Around the turret of a slide stainer, a ring clamps the inner edge of the deck and gives the turret its end stop. Datum: turret axis and the deck's top face.

- The deck has a 160 mm bore and four M4 screws at radius 91 mm, at 45° and every 90°.
- The turret carries a 5 mm pin at radius 73 mm, directly under its arm, reaching down to the deck's top face.
- The arm must turn freely from -86.5° to 262.5° and be stopped soon after either end.
- At stall the pin pushes with 21 N.
- The ring lifts off over a turntable of 157 mm, which has one notch 15 mm wide, reaching in to radius 68.5 mm.
- The turret's cover turns 3.5 mm above the deck, out to radius 84 mm.
- Air holes in the deck begin at radius 122 mm.
- Wiped with alcohol; 150 a year.

One flat part can do both jobs: a ring under the four screws, with a tab reaching inwards into the pin's path. It is laser-cut from 2 mm stainless steel 304 and brushed, and stays 1.5 mm under the turning cover.

The free range ends at -86.5° and 262.5°, so the tab stands midway between them, at -92°. It is 6 mm wide. With the 5 mm pin it blocks 8.6°, which leaves 351.4° of travel against the 349° needed, about 1.2° spare at each end.

The tab's tip is at radius 70.5 mm, so it covers the pin's full width. At its neck, 2.5 mm from the pin's centre, 21 N gives 21 x 2.5 / 12 = 4.4 MPa. Towards the ring it flares, yet still passes the turntable's notch.

The outside radius of 106 mm covers the screws and leaves the air holes open.

CAD program (CadQuery, mm):

```python
"""Turret ring."""

import math
import cadquery as cq

CLEAR = {2.5: 2.7, 3: 3.4, 4: 4.5, 5: 5.5, 6: 6.6}  # clearance holes


def polar(r, degrees, *z):
    return (r * math.cos(math.radians(degrees)), r * math.sin(math.radians(degrees)), *z)


DECK_T = 2
DECK_BORE = 160
RING_R = 106
PILLARS = [polar(91, 45 + 90 * k) for k in range(4)]
STOP_R, STOP_D, STOP_W, STOP_ANGLE = 73, 5, 6, -92  # a pin in the turntable meets a tab on the turret ring

ring = (
    cq.Workplane("XY")
    .circle(RING_R)
    .circle(DECK_BORE / 2)
    .pushPoints(PILLARS)
    .circle(CLEAR[4] / 2)
    .extrude(DECK_T)
)

tip, neck, y = STOP_R - STOP_D / 2, STOP_R + STOP_D / 2, STOP_W / 2  # the turret's stop, flared at its root
tip_r, neck_r = 1, 2
t = neck_r * math.tan(math.radians(22.5))  # from the neck's corner to the ends of its arc
s = t * math.sqrt(0.5)
stop = (
    cq.Workplane("XY")
    .moveTo(tip + tip_r, -y)
    .lineTo(neck - t, -y)
    .tangentArcPoint((neck + s, -y - s), relative=False)
    .lineTo(neck + STOP_W, -y - STOP_W)
    .lineTo(neck + STOP_W, y + STOP_W)
    .lineTo(neck + s, y + s)
    .tangentArcPoint((neck - t, y), relative=False)
    .lineTo(tip + tip_r, y)
    .tangentArcPoint((tip, y - tip_r), relative=False)
    .lineTo(tip, -y + tip_r)
    .tangentArcPoint((tip + tip_r, -y), relative=False)
    .close()
    .extrude(DECK_T)
    .rotate((0, 0, 0), (0, 0, 1), STOP_ANGLE)
)

result = ring.union(stop)
```
